Design the wall that backs the rear rubber blade of a floor dryer's squeegee and closes its suction chamber from behind.

Take z = 0 at the floor and x = 0 at mid-width. The blade's back is a cylinder of 527 mm radius about an upright axis, hollow side forward, and spans 550 mm. The wall follows it. The blade must be free to bend over its lowest 20 mm. Above, the wall joins a flat steel plate whose underside is at z = 60 and which ends at x = ±264. Five M4 screws pass through wall and blade at z = 42, square to the curve, with their heads at the back; on the blade's front face, of 524 mm radius, they lie at x = 0, ±117 and ±234. Two small wheel supports are fixed to its back at x = ±160, each with up to 100 N upward on an axle 26 mm behind the wall.

Suction reaches 12 kPa. The part stays wet and is knocked by hand when blades are changed. Yearly need: 300.

The blade takes its curve from this wall, so the radius matters most. I laser-cut a strip of 4 mm stainless 304, roll it to 527 mm inside, and weld its upper edge to the plate. The welded carrier is then powder-coated.

The strip runs from z = 20 to 60, which leaves the lowest 20 mm of blade free. Its ends lie at x = ±258, inside the plate's ends, so there is a ledge for the weld.

Under full suction the wall is a cantilever that also carries the free blade, 60 mm in all. Each millimetre of length sees at most 0.012 × 60² / 2 = 21.6 N mm on a section modulus of 2.7 mm³, or 8 MPa. Each wheel's 100 N acts 28 mm behind the middle of the wall's thickness; if only 40 mm of the wall's length take these 2800 N mm, on 107 mm³, they give 26 MPa. 304 yields at about 210 MPa, so strength would allow thinner sheet; the 4 mm also give the wheel supports a firm wall to be welded to.

The screw holes are 4.5 mm. The long edges are broken by 0.3 mm with a brush, because hands meet them and the piece is too long for our tumbler.

The part in build123d (millimetres):

```python
"""Rear cheek."""

import math
from build123d import *

UP = (0, 0, 1)
CLEAR = {3: 3.4, 4: 4.5, 5: 5.5, 6: 6.6, 8: 9, 10: 11}  # ISO 273 medium
EDGE_BREAK = 0.3  # on the cut edges of long sheet pieces that a hand meets; short ones are tumbled
REAR_ARC = (-160, 524)
BLADE_H = 60
BLADE_T = 3
CARRIER_X = 258
CARRIER_LOW = 20
CHEEK_T = 4
BLADE_SCREW_Z = 42
BLADE_SCREW_X = (-234, -117, 0, 117, 234)


def sin(a):
    return math.sin(math.radians(a))


def cos(a):
    return math.cos(math.radians(a))


def ring(radius, angles, centre=(0, 0)):
    return [(centre[0] + radius * cos(a), centre[1] + radius * sin(a)) for a in angles]


def level(z):
    return Plane.XY.offset(z)


def bore(d, points, way, depth, mode=Mode.SUBTRACT):
    """Round holes, or with Mode.ADD round bosses, from these points along that way."""
    add([Solid.make_cylinder(d / 2, depth, Plane(p, z_dir=way)) for p in points], mode=mode)


def radial(arc, r, z, xs=BLADE_SCREW_X):
    """Points on a circle round a blade's centre, each with its outward direction."""
    turns = [math.degrees(math.asin(x / arc[1])) for x in xs]
    return [((r * sin(a), arc[0] + r * cos(a), z), (sin(a), cos(a), 0)) for a in turns]


def arc_strip(arc, start, t, half, low, high, hole):
    """A curved strip beside a blade: from start, measured from the blade's front face, t thick."""
    r = arc[1] + start
    turn = math.degrees(math.asin(half / (r + t)))
    inner, outer = [ring(radius, (90 - turn, 90, 90 + turn), (0, arc[0])) for radius in (r, r + t)]
    with BuildPart() as p:
        with BuildSketch(level(low)):
            with BuildLine():
                ThreePointArc(*inner), Line(inner[2], outer[2]), ThreePointArc(*outer), Line(inner[0], outer[0])
            make_face()
        extrude(amount=high - low, dir=UP)
        for point, way in radial(arc, r - 1, BLADE_SCREW_Z):
            bore(hole, [point], way, t + 2)
    return p.part


edge = EDGE_BREAK
sheet = arc_strip(REAR_ARC, BLADE_T, CHEEK_T, CARRIER_X, CARRIER_LOW, BLADE_H, CLEAR[4])
t = CHEEK_T
by = edge

sheet = sheet.solid()
kept = [edge for face in sheet.faces() for hole in face.inner_wires() if hole.length < 20 * t for edge in hole.edges()]
kept += [edge for edge in sheet.edges().filter_by(GeomType.LINE) if abs(edge.length - t) < 0.01]
sides = {edge: [f.normal_at(edge @ 0.5) for f in sheet.faces() if edge in f.edges()] for edge in sheet.edges() if edge not in kept}

result = sheet.chamfer(by, None, [edge for edge, normals in sides.items() if normals[0].get_angle(normals[-1]) > 60]) if by else sheet
```
